- Keeps light rain out of the seam between case and lid of an electronics box worn upright on a belt.
- The case's rim is flat and 1.8 mm wide. Its outline is 172 mm long and 158 mm high, with all four corners cut by 12 mm at 45°.
- The lid seats hard on four corner bosses inside that outline. Over the rim's top and sides it leaves a gap of 1 mm, down to 14.8 mm above the bottom edge. Below that, and along the floor, the two rims touch.
- Any water that gets in must be able to run out at the bottom.
- The lid comes off for service, and the seal must stay on the case when it does.
- One for each box, 150 boxes a year.

Rain comes from above and water must leave below, so the seal is no closed ring. It covers the top and both sides and stops 15 mm above the bottom edge, which leaves the floor's seam free of foam. That seam alone is no sure drain: the two rims touch there with no gap, and water can stand behind them. So I ask the lid's designer for a notch at the middle of the lid's lower edge, 6 mm wide and 5 mm deep from the rim, right through the wall. The box relies on it to drain, and the gasket ends well clear of it.

The gap is fixed at 1 mm by the bosses. Foam 1.5 mm thick is squeezed by a third there. That takes up the unevenness of the two rims, and four small screws can still close the lid. Closed cells keep it from soaking up water.

I cut it flat from self-adhesive sheet, in one piece, so there is no joint at the upper corners where water would collect. The strip is 1.8 mm wide, the full width of the rim, and the adhesive holds it on the case when the lid is lifted.

The part in CadQuery (millimetres):

```python
"""Lid gasket."""

import cadquery as cq

COVER_EDGE = 3
CASE_WALL = 1.8
CASE_Y = (-84, 88)
CASE_Z = (-58, 100)
CASE_CORNER = 12
GASKET_T = 1.5


def case_outline(inset):
    (y0, y1), (z0, z1), c = (CASE_Y[0] + inset, CASE_Y[1] - inset), (CASE_Z[0] + inset, CASE_Z[1] - inset), CASE_CORNER - 0.6 * inset
    corners = [(y0 + c, z0), (y1 - c, z0), (y1, z0 + c), (y1, z1 - c), (y1 - c, z1), (y0 + c, z1), (y0, z1 - c), (y0, z0 + c)]
    return cq.Workplane("XY").polyline(corners).close().extrude(GASKET_T).edges("|Z").fillet(COVER_EDGE)


below = (
    cq.Workplane("XY")
    .center(0, CASE_Z[0] + CASE_CORNER + COVER_EDGE - 50 / 2)
    .rect(300, 50)
    .extrude(GASKET_T)
)

gasket = case_outline(0).cut(case_outline(CASE_WALL)).cut(below)

result = gasket
```
